A removable tubular handle plugs onto this part, which passes the user's pull into the hollow bending beam of a sheet folding machine used outdoors. Measured from the beam's underside, the beam has a 5 mm floor with a 17 mm hole, a roof whose inner face is 31 mm up with a 9 mm hole for an M8 screw from above, and a 4 mm spring pin crossing front to back 7.5 mm up; below, the handle's bore is 26 mm, with a 6.4 mm cross hole 20 mm down that runs along the beam. One user may put all 460 N on one handle, front to back and 360 mm below the underside, and 8,000 stubs are needed a year.

The pull makes 460 × 0.36 = 166 N m at the beam's underside. The 17 mm hole limits the neck to 16.9 mm, and the spring pin's hole weakens it further. About four fifths of the moment reaches that hole, where 283 mm³ of section modulus is left: 0.8 × 166,000 / 283 = 470 MPa. Free-cutting steel yields at about 375 MPa and would bend. Quenched and tempered 42CrMo4 yields at about 750 MPa in this size.

All the main faces are round, so the stub is turned from bar, from both ends, then cross-drilled and zinc-plated.

The neck is 31 mm long, so it reaches the roof and the M8 screw clamps it there; floor and roof then share the moment as a couple. Its thread hole is 21 mm deep at full width and ends 0.5 mm short of the pin's hole; the 2 mm point of a common 6.8 mm drill breaks into that hole, but close to the neck's axis, where it costs next to no strength. The spigot is 25.7 mm across, so the handle slips on with 0.3 mm of play, and 50 mm long to guide it.

The model, in FreeCAD:

```python
"""Handle stub, drawn upside down: z = 0 is the beam's underside, and z runs down into the handle."""

import FreeCAD as App
import Part
from FreeCAD import Vector

M8 = 8
LEAF_BOTTOM = -82
LEAF_BOX_TOP = -46
LEAF_DECK = 5  # floor and roof of the box take the stubs' leverage
HANDLE_D = 30
TUBE_WALL = 2
HANDLE_BORE = HANDLE_D - 2 * TUBE_WALL
STUB_LENGTH, STUB_PLAY, STUB_CHAMFER = 50, 0.3, 1
HANDLE_NECK_D = 17
NECK_PLAY = 0.1
STUB_HOLE_DEPTH = 21
STUB_PIN_AT, PIN_HOLE = 20, 6.4
NECK_PIN_AT, NECK_PIN_D = 7.5, 4  # a spring pin keeps the stub from turning in the leaf
RIGHT = Vector(1, 0, 0)
REAR = Vector(0, 1, 0)


def stub(bore, neck_d, neck):
    """The spigot for a handle: its root on z = 0, its tapped neck toward -z, which is up into the hollow beam."""
    spigot = Part.makeCylinder((bore - STUB_PLAY) / 2, STUB_LENGTH)
    spigot = spigot.fuse(
        Part.makeCylinder((neck_d - NECK_PLAY) / 2, neck, Vector(0, 0, -neck))
    ).removeSplitter()
    rims = [
        e for e in spigot.Edges
        if min(abs(e.CenterOfMass.z + neck), abs(e.CenterOfMass.z - STUB_LENGTH)) < 1e-3
    ]
    spigot = spigot.makeChamfer(STUB_CHAMFER, rims)
    tapped_hole = Part.makeCylinder(M8 / 2, STUB_HOLE_DEPTH, Vector(0, 0, -neck))
    pin_hole = Part.makeCylinder(PIN_HOLE / 2, 2 * bore, Vector(-bore, 0, STUB_PIN_AT), RIGHT)
    return spigot.cut(tapped_hole).cut(pin_hole)


HANDLE_NECK = LEAF_BOX_TOP - LEAF_BOTTOM - LEAF_DECK

spigot = stub(HANDLE_BORE, HANDLE_NECK_D, HANDLE_NECK)
neck_pin_hole = Part.makeCylinder(
    NECK_PIN_D / 2, 2 * HANDLE_NECK_D, Vector(0, -HANDLE_NECK_D, -NECK_PIN_AT), REAR
)

result = spigot.cut(neck_pin_hole)
Part.show(result)
```
